- Closes the gear room of a 40 x 20 mm servo body and fixes the servo to the car. Zero is the body's centre at the joint face; x runs along the body.
- Joint: eight-sided spigot, 38.1 x 18.1 mm, 1.8 mm high, with a 0.5 mm cord ring round its root.
- Screws, sealed under their heads: M2 at x ±17.9, y ±7.9; M1.6 at x 3.3, y ±7.9.
- At x 10: a 6 x 13 x 3.5 mm bearing, lower face at z 10.9, its shaft passing out through a 0.8 mm cord seal. Up to 500 N sideways.
- At x -1 and -10: bushes needing 3.5 mm seats, 2.5 mm deep, from z 10.9.
- Wheels: 17.1 mm at x 10, up to z 7.9; 14.8 mm at x -1, up to z 10.6; 14.9 mm at x -10, up to z 2.8.
- Grommets on 48 x 10 mm, necks 4.8 x 2.4 mm, lower face at z 5.
- The horn starts at z 17.5.
- Rain and mud; 2,000 a year.

The cover holds a loaded bearing in line with the gears and also carries the mounting tabs, so I make it in one piece. At 2,000 a year I mill it from 6061-T6, which needs no die, and anodise it against the wet.

The 17.1 mm wheel sets the walls. A room 17.7 mm wide clears it by 0.3 mm a side and leaves 1.15 mm of wall above the joint. Where the roof is hollowed round the bush seats, the flat top keeps at least 1.25 mm.

The bearing is pressed into a 12.99 mm seat; 500 N over 13 x 3.5 mm is only 11 MPa. Above it, a 7.3 mm gland squeezes the shaft's cord by about a fifth. A 0.4 mm rebate does the same for the joint ring.

The tabs are 2.4 mm thick to suit the grommets, with a 1 mm fillet above their roots. Their 4.8 mm holes open outward through 3.2 mm mouths, so the grommets push in from the ends.

The part in CadQuery (millimetres):

```python
"""Top cover. Here z counts from the underside of the servo body: the joint face, the brief's zero, lies at z 23.3."""

import math
import cadquery as cq

CASE_L, CASE_W, CASE_CORNER = 40, 20, 1.5
UPPER_SEAM = 23.3
SHOULDER_Z = 37.5
TOP_Z = 38
BOSS_Z = 39.8
HEIGHT = 44.3
OUTPUT_X = 10
CENTRE_X, MOTOR_X = -1, -10  # the centre pin's axis and the motor's
TAB_SPAN, TAB_W, TAB_Z, TAB_T, TAB_R, TAB_ROOT_R = 53.5, 19, 28.3, 2.4, 2, 1
TAB_EDGE, TAB_EDGE_FROM = 0.3, 22.3  # the chamfer round each tab stops short of the end wall
MOUNT_X, MOUNT_Y, MOUNT_D, MOUNT_MOUTH = 48, 10, 4.8, 3.2
CROWN_REAR, CROWN_FRONT, CROWN_DIAGONAL, CROWN_REAR_Y, CROWN_FRONT_Y = -17.8, 18.4, 20.4, 7.8, 9.5
BEVEL = 30  # slope of the top's edge and of the boss's cone
BOSS_D, BOSS_STEP, CONE_D = 14.2, 0.7, 12
LINE_Y, LINE_DEEP, LINE_R, LINE_FROM, LINE_TO, NICK_FROM, NICK_TO = 1.35, 0.15, 0.5, -16.2, 2.6, 17, 17.5
NOTCH_Z, NOTCH_X, NOTCH_Y, NOTCH_R, NOTCH_DIAGONAL = 33.2, 15.5, 5.6, 2.2, 23.2
SIDE_NOTCH_Z, SIDE_NOTCH_W, SIDE_LAND = 36.6, 3.3, 5  # on the land round a side screw the facet runs up to the top
M2, M16 = (2, 0.4, 3.5, 1.3, 1.3, 2.2), (1.6, 0.35, 3, 1, 1.3, 1.8)
SCREW_X, SCREW_Y, SIDE_SCREW_X = 17.9, 7.9, 3.3
RING_POCKET = {M2: (3.1, 0.43), M16: (2.6, 0.3)}  # for the sealing ring under each head
SPIGOT_L = 38.1
SPIGOT_W = 18.1
SPIGOT_DIAGONAL = 22.8
SPIGOT_R = 3
SPIGOT_PLAY = 0.04
REBATE_W = 0.63
REBATE_DEEP = 0.4
LEAD_IN = 0.2
RECESS_Z, GEAR_ROOM_Z, CEILING_Z, ROOF_Z = 25.5, 32.45, 34.2, 36.6
ROOM_INSET, ROOM_R, SCREW_BOSS_D, WHEEL_ROOM_D, HAT_ROOM_D, BEARING_WAY_D = 0.2, 2.1, 2.7, 15.3, 13, 13.6
ROOF_TO, ROOF_R, INSERT_BOSS_D = 1.7, 1.6, 5.6  # the roof is hollowed round the bosses of the pin inserts
BEARING_D = 13
BEARING_W = 3.5
OUTER_RING_BORE = 11
RING_RELIEF = 0.2
BEARING_SEAT = BEARING_D - 0.01
GLAND_D = 7.3
GLAND_Z = 38.95
SHAFT_HOLE_D = 6.2
INSERT_SEAT = 3.5
INSERT_L = 2.5
CORNERS = [(sx * SCREW_X, sy * SCREW_Y) for sx, sy in ((1, 1), (-1, 1), (-1, -1), (1, -1))]
SIDES = [(SIDE_SCREW_X, s * SCREW_Y) for s in (1, -1)]
INSERTS = [(CENTRE_X, 0), (MOTOR_X, 0)]
TAB_TOP = TAB_Z + TAB_T
SLOPE = math.tan(math.radians(BEVEL))


def level(z):
    return cq.Workplane("XY", origin=(0, 0, z))


def rod(d, z0, z1, places=((0, 0),)):
    """Upright cylinders from z0 to z1."""
    return level(z0).pushPoints(places).circle(d / 2).extrude(z1 - z0)


def countersink(d, z, places=((0, 0),), size=LEAD_IN):
    """A 45 degree lead-in at the mouth of a hole that looks down."""
    cone = cq.Solid.makeCone(d / 2 + size, d / 2, size)
    return cq.Workplane("XY").newObject([cone.moved(cq.Location((x, y, z))) for x, y in places])


def octagon(length, width, diagonal):
    x, y = length / 2, width / 2
    side = [(x, x - diagonal), (x, diagonal - x), (diagonal - y, y), (y - diagonal, y)]
    return side + [(-u, -v) for u, v in side]


def case_block(height):
    return level(UPPER_SEAM).rect(CASE_L, CASE_W).extrude(height).edges("|Z").chamfer(CASE_CORNER)


def spigot_corners(grow=0.0):
    return octagon(SPIGOT_L + 2 * grow, SPIGOT_W + 2 * grow, SPIGOT_DIAGONAL + grow * math.sqrt(2))


def spigot_block(grow, z0, z1):
    return level(z0).polyline(spigot_corners(grow)).close().extrude(z1 - z0).edges("|Z").fillet(SPIGOT_R + grow)


def crown_corners(grow=0.0):
    """The top cover's facets at the shoulder, moved outward by grow."""
    rear = (CROWN_REAR_Y - CROWN_DIAGONAL, CROWN_REAR_Y)
    taper = (CROWN_FRONT_Y - rear[1]) / (CROWN_FRONT - rear[0])
    side = rear[1] - taper * rear[0] + grow * math.hypot(1, taper)
    diagonal, x0, x1 = CROWN_DIAGONAL + grow * math.sqrt(2), CROWN_REAR - grow, CROWN_FRONT + grow
    knee = (side - diagonal) / (1 - taper)
    half = [(x1, side + taper * x1), (knee, diagonal + knee), (x0, diagonal + x0)]
    return half + [(x, -y) for x, y in reversed(half)]


def crown_block(z0, grow0, z1, grow1):
    wires = [
        cq.Wire.makePolygon([cq.Vector(x, y, z) for x, y in crown_corners(grow)], close=True)
        for z, grow in ((z0, grow0), (z1, grow1))
    ]
    return cq.Workplane(obj=cq.Solid.makeLoft(wires, True))


def gear_room():
    """The room's walls run round the bosses of the side screws in tangent arcs."""
    corners = spigot_corners(-ROOM_INSET)
    wall = SPIGOT_W / 2 - ROOM_INSET
    boss_r = SCREW_BOSS_D / 2
    drop = SCREW_Y - (wall - ROOM_R)
    reach = math.sqrt((boss_r + ROOM_R) ** 2 - drop**2)
    touch = boss_r / (boss_r + ROOM_R)
    room = level(0).moveTo(*corners[-1])
    for s, way in ((1, corners[:3]), (-1, corners[3:7])):
        for x, y in way:
            room = room.lineTo(x, y)
        touch_y = s * (SCREW_Y - drop * touch)
        room = (
            room.lineTo(SIDE_SCREW_X + s * reach, s * wall)
            .tangentArcPoint((SIDE_SCREW_X + s * reach * touch, touch_y), relative=False)
            .tangentArcPoint((SIDE_SCREW_X - s * reach * touch, touch_y), relative=False)
            .tangentArcPoint((SIDE_SCREW_X - s * reach, s * wall), relative=False)
        )
    return (
        room.close()
        .extrude(GEAR_ROOM_Z)
        .edges("|Z")
        .filter(lambda e: abs(e.Center().x - SIDE_SCREW_X) > 2 * SCREW_BOSS_D)
        .fillet(SPIGOT_R - ROOM_INSET)
    )


def roof_pocket():
    return (
        level(0)
        .center((MOTOR_X + CENTRE_X) / 2, 0)
        .slot2D(CENTRE_X - MOTOR_X + HAT_ROOM_D, HAT_ROOM_D)
        .extrude(ROOF_Z)
        .cut(level(0).center(ROOF_TO + CASE_W / 2, 0).rect(CASE_W, CASE_W).extrude(ROOF_Z))
        .cut(rod(INSERT_BOSS_D, 0, ROOF_Z, [(MOTOR_X, 0)]))
        .cut(level(0).center(CENTRE_X + INSERT_BOSS_D / 2, 0).slot2D(2 * INSERT_BOSS_D, INSERT_BOSS_D).extrude(ROOF_Z))
        .edges("|Z")
        .edges(">X")
        .fillet(ROOF_R)
    )


# faceted crown
land = crown_block(SHOULDER_Z, 0, TOP_Z, SHOULDER_Z - TOP_Z).intersect(
    level(0).center(SIDE_SCREW_X, 0).rect(SIDE_LAND, CASE_W).extrude(HEIGHT)
)
cover = (
    crown_block(UPPER_SEAM, SHOULDER_Z - UPPER_SEAM, SHOULDER_Z, 0)
    .union(crown_block(SHOULDER_Z, 0, TOP_Z, (SHOULDER_Z - TOP_Z) / SLOPE))
    .union(land)
    .intersect(case_block(TOP_Z))
    .union(case_block(NOTCH_Z - UPPER_SEAM))
)

# boss round the spline
boss = (
    cq.Workplane("XZ", origin=(OUTPUT_X, 0, 0))
    .polyline(
        [
            (0, TOP_Z),
            (BOSS_D / 2, TOP_Z),
            (BOSS_D / 2 - BOSS_STEP, TOP_Z + BOSS_STEP),
            (CONE_D / 2, TOP_Z + BOSS_STEP),
            (CONE_D / 2 - (BOSS_Z - TOP_Z - BOSS_STEP) / SLOPE, BOSS_Z),
            (0, BOSS_Z),
        ]
    )
    .close()
    .revolve(360, (0, 0, 0), (0, 1, 0))
)
cover = cover.union(boss)

# tabs, each with a fillet at its root
tabs = (
    level(TAB_Z)
    .rect(TAB_SPAN, TAB_W)
    .extrude(TAB_T)
    .edges("|Z")
    .fillet(TAB_R)
    .faces(">Z")
    .edges()
    .chamfer(TAB_EDGE)
    .union(level(TAB_Z).rect(2 * TAB_EDGE_FROM, TAB_W).extrude(TAB_T))
    .cut(level(TAB_Z).rarray(MOUNT_X, MOUNT_Y, 2, 2).circle(MOUNT_D / 2).extrude(TAB_T))
    .cut(level(TAB_Z).rarray(TAB_SPAN, MOUNT_Y, 2, 2).rect(TAB_SPAN - MOUNT_X, MOUNT_MOUTH).extrude(TAB_T))
)
root_x = CASE_L / 2 + TAB_ROOT_R
root_mid = TAB_ROOT_R * math.sqrt(0.5)
roots = (
    cq.Workplane("XZ")
    .moveTo(-root_x, TAB_TOP)
    .lineTo(root_x, TAB_TOP)
    .threePointArc((root_x - root_mid, TAB_TOP + TAB_ROOT_R - root_mid), (CASE_L / 2, TAB_TOP + TAB_ROOT_R))
    .lineTo(-CASE_L / 2, TAB_TOP + TAB_ROOT_R)
    .threePointArc((root_mid - root_x, TAB_TOP + TAB_ROOT_R - root_mid), (-root_x, TAB_TOP))
    .close()
    .extrude(TAB_W / 2, both=True)
    .intersect(
        level(TAB_TOP)
        .polyline(octagon(CASE_L + 4 * TAB_ROOT_R, CASE_W, (CASE_L + CASE_W) / 2 - CASE_CORNER))
        .close()
        .extrude(TAB_ROOT_R)
    )
)
cover = cover.union(tabs).union(roots)

# screw notches and holes
front_notches = (
    level(NOTCH_Z)
    .pushPoints([(NOTCH_X + CASE_W / 2, s * (NOTCH_Y + CASE_W / 2)) for s in (1, -1)])
    .rect(CASE_W, CASE_W)
    .extrude(HEIGHT)
    .edges("|Z")
    .fillet(NOTCH_R)
)
rear_notches = (
    level(NOTCH_Z)
    .polyline(
        [
            (-NOTCH_DIAGONAL, 0),
            (CASE_W - NOTCH_DIAGONAL, CASE_W),
            (-CASE_L, CASE_W),
            (-CASE_L, -CASE_W),
            (CASE_W - NOTCH_DIAGONAL, -CASE_W),
        ]
    )
    .close()
    .extrude(HEIGHT)
)
side_notches = (
    level(SIDE_NOTCH_Z)
    .pushPoints([(x, y + math.copysign(SIDE_NOTCH_W, y)) for x, y in SIDES])
    .slot2D(3 * SIDE_NOTCH_W, SIDE_NOTCH_W, 90)
    .extrude(HEIGHT)
)
cover = cover.cut(front_notches).cut(rear_notches).cut(side_notches)
for screw, seat, places in ((M2, NOTCH_Z, CORNERS), (M16, SIDE_NOTCH_Z, SIDES)):
    cover = cover.cut(rod(screw[5], UPPER_SEAM, seat, places))
    cover = cover.cut(rod(RING_POCKET[screw][0], seat - RING_POCKET[screw][1], seat, places))

# two fine lines along the top
line_mid = LINE_R * math.sqrt(0.5)
for x0, x1 in ((LINE_FROM, LINE_TO), (NICK_FROM, NICK_TO)):
    for s in (1, -1):
        line = (
            cq.Workplane("XY", origin=(0, s * LINE_Y, TOP_Z + LINE_R - LINE_DEEP))
            .moveTo(x0 - LINE_R, 0)
            .threePointArc((x0 - line_mid, line_mid), (x0, LINE_R))
            .lineTo(x1, LINE_R)
            .threePointArc((x1 + line_mid, line_mid), (x1 + LINE_R, 0))
            .close()
            .revolve(360, (0, 0, 0), (1, 0, 0))
        )
        cover = cover.cut(line)

# inside: the joint, the gear room and the seats
cover = (
    cover.cut(spigot_block(REBATE_W, UPPER_SEAM, UPPER_SEAM + REBATE_DEEP))
    .cut(spigot_block(SPIGOT_PLAY, 0, RECESS_Z))
    .cut(gear_room())
)
for x, d in ((CENTRE_X, WHEEL_ROOM_D), (MOTOR_X, HAT_ROOM_D), (OUTPUT_X, BEARING_WAY_D)):
    cover = cover.cut(rod(d, 0, CEILING_Z, [(x, 0)]))
cover = cover.cut(roof_pocket())
for d, z in (
    (BEARING_SEAT, CEILING_Z + BEARING_W),
    (OUTER_RING_BORE, CEILING_Z + BEARING_W + RING_RELIEF),
    (GLAND_D, GLAND_Z),
    (SHAFT_HOLE_D, BOSS_Z),
):
    cover = cover.cut(rod(d, CEILING_Z, z, [(OUTPUT_X, 0)]))
cover = (
    cover.cut(countersink(BEARING_SEAT, CEILING_Z, [(OUTPUT_X, 0)], 0.15))
    .cut(rod(INSERT_SEAT, CEILING_Z, CEILING_Z + INSERT_L, INSERTS))
    .cut(countersink(INSERT_SEAT, CEILING_Z, INSERTS))
)

result = cover
```
